- In a solenoid valve, this part carries the armature's push to the end of the valve spool.
- Datum: the spool's end in neutral; distances run towards the armature.
- Spool end: a flat 5 mm across with a 2.5 mm centre hole.
- Fixed magnet core: a 6 mm hole from 9 to 42 mm, which the part passes through without rubbing.
- Armature: its face is at 45.1 mm, with a 5 mm blind hole whose floor is at 55.1 mm. The part must stay fixed in it.
- A loose shim with a 5.2 mm hole sits round the part at the armature's face.
- Travel 3 mm each way; force up to about 210 N, millions of times.
- It bridges the magnet's working gap and must not lead the flux across.
- Runs in hydraulic oil. 16,000 are needed a year.

Because the pin crosses the working gap, it is made of stainless 304, which is practically non-magnetic when annealed; cold drawing makes it partly magnetic. A plain pin of this size is headed from wire, which must therefore be bought annealed, and then ground. Heading works only the ends, which lie outside the gap.

Its length is the distance from the spool to the hole's floor, 55.1 mm. Pressing it home on that floor sets the length without a gauge, and the push goes into solid metal instead of relying on the press fit.

The diameter is 5.025 mm, a 0.025 mm interference in the armature. It still passes the shim's hole and leaves almost 0.5 mm all round in the core.

The armature's end has a taper 0.8 mm long to start the press; the spool's end has one of 0.3 mm. Both end faces are 4.4 mm across. Less the spool's centre hole, 10.3 mm² carries 210 N at 20 N/mm².

The model, in build123d:

```python
"""Push pin."""

from build123d import *

FACE_X = 57  # the two solenoid faces
POCKET_DEEP = 6
STROKE = 3
STUB_L = 11
SHOULDER = FACE_X - POCKET_DEEP
SPOOL_END = SHOULDER + STUB_L
FLANGE_T = 10
POLE_AT = 37
PIN_D, PIN_SEAT, PIN_PRESS = 5, 10, 0.025  # the pin is pressed home on its hole's floor
SHIM_T = 0.1
ARMATURE_AT = FLANGE_T + POLE_AT + STROKE + SHIM_T
PIN_AT = SPOOL_END - FACE_X
PIN_L = ARMATURE_AT + PIN_SEAT - PIN_AT


def turned(outline, mode=Mode.ADD):
    """Revolves an outline of (diameter, z) about Z."""
    points = [(0, outline[0][1]), *((d / 2, z) for d, z in outline), (0, outline[-1][1])]
    with BuildSketch(Plane.XZ) as half:
        Polygon(*dict.fromkeys(points), align=None)
    revolve(half.sketch, Axis.Z, mode=mode)


PUSH_PIN = [(PIN_D - 0.6, 0), (PIN_D + PIN_PRESS, 0.3), (PIN_D + PIN_PRESS, PIN_L - 0.8), (PIN_D - 0.6, PIN_L)]

with BuildPart() as part:
    turned(PUSH_PIN)

result = part.part
```
